This cover closes an opening in the side of a robot's hull and lets the crew look inside without a tool. The hull side is 15 mm plate. Its opening is 135 mm wide and 155 high, and its centre is the datum. Four M8 threads lie 86.5 mm to either side, 59.5 below and 57.5 above. A clear pane, 108 × 132 × 4 mm, is bonded to the cover's inner face, 1.5 mm to one side of the datum and 10.5 above it, and must fit inside the opening. A tube bracket on the hull starts 91.5 mm above the datum. Expect spray, hose jets and knocks from rubble. Two go on each robot, 60 a year.

A flat plate covers the opening, carries the pane and can be turned over for the other side of the hull. It is laser cut from 5 mm S235, which stays flat between four screws and takes knocks.

The plate is 245 × 173 mm. Its sides lap the opening by 55 mm, because the screws sit there; above it laps by only 8 mm, which keeps it 6 mm below the bracket. The corners are cut off by 32 mm. The screw holes are 9 mm for M8.

The window is 80 × 124 mm with cut corners. That leaves the pane 14 mm of bonding face at each side and 4 mm above and below, so the sides carry most of the bond.

CAD program (build123d, mm):

```python
"""Middle hatch. Drawn where it stands along the robot, with z up: the opening's centre is at x = -161.5, z = 707.5, and y = 0 is the middle of the plate's thickness."""

import math
from build123d import *

CLEAR = {4: 4.5, 5: 5.5, 6: 6.6, 8: 9, 10: 11, 12: 13.5, 16: 17.5, 20: 22}  # ISO 273 medium
HATCH_T, HATCH_CORNER, HATCH_INSET, HATCH_TOP = 5, 32, 36, 793
HATCHES = {"front": (-882, -417, 468), "middle": (-284, -39, 620), "rear": (28, 273, 690)}  # from, to, bottom
SIGHT, SIGHT_SIZE = (-160, 718), (80, 124)


def sin(a):
    return math.sin(math.radians(a))


def tan(a):
    return math.tan(math.radians(a))


def outline(points):
    """A face through corners (x, y) or rounded corners (x, y, radius)."""
    marks = []
    for k, p in enumerate(points):
        before, here, after = (Vector(*q[:2]) for q in (points[k - 1], p, points[(k + 1) % len(points)]))
        if len(p) == 2:
            marks.append([here])
            continue
        u, v = (before - here).normalized(), (after - here).normalized()
        half = u.get_angle(v) / 2
        marks.append([here + u * (p[2] / tan(half)), here + (u + v).normalized() * (p[2] / sin(half) - p[2]), here + v * (p[2] / tan(half))])
    edges = []
    for mark, following in zip(marks, marks[1:] + marks[:1]):
        edges += [Edge.make_three_point_arc(*mark)] if len(mark) == 3 else []
        edges += [Edge.make_line(mark[-1], following[0])] if (mark[-1] - following[0]).length > 1e-6 else []
    face = Face(Wire(edges))
    return face if face.normal_at().Z > 0 else -face


def pane(x0, x1, y0, y1, low=0, high=0):
    """A rectangle, with its lower and upper corners cut off."""
    bottom = [(x0, y0 + low), (x0 + low, y0), (x1 - low, y0), (x1, y0 + low)] if low else [(x0, y0), (x1, y0)]
    top = [(x1, y1 - high), (x1 - high, y1), (x0 + high, y1), (x0, y1 - high)] if high else [(x1, y1), (x0, y1)]
    return outline(bottom + top)


def grown(box, by):
    return box[0] - by, box[1] + by, box[2] - by, box[3] + by


def holes(points, d):
    """Round holes in the sketch at hand."""
    with Locations(*[tuple(p) for p in points]):
        Circle(d / 2, mode=Mode.SUBTRACT)


def hatch_box(name):
    return *HATCHES[name], HATCH_TOP


def hatch_screws(name):
    x0, x1, z0, z1 = grown(hatch_box(name), -HATCH_INSET)
    return [(x, z) for x in (x0, x1) for z in (z0 - 8, z1 + 8)]


def hatch(name):
    with BuildSketch() as plate:
        corner = min(HATCH_CORNER, (HATCH_TOP - HATCHES[name][2]) // 4)
        add(pane(*hatch_box(name), corner, corner))
        holes(hatch_screws(name), CLEAR[8])
    return plate.sketch


(x, z), (w, h) = SIGHT, SIGHT_SIZE
with BuildPart() as part:
    with BuildSketch(Plane.XZ):
        add(hatch("middle"))
        add(pane(x - w / 2, x + w / 2, z - h / 2, z + h / 2, 16, 16), mode=Mode.SUBTRACT)
    extrude(amount=HATCH_T / 2, both=True)

result = part.part
```
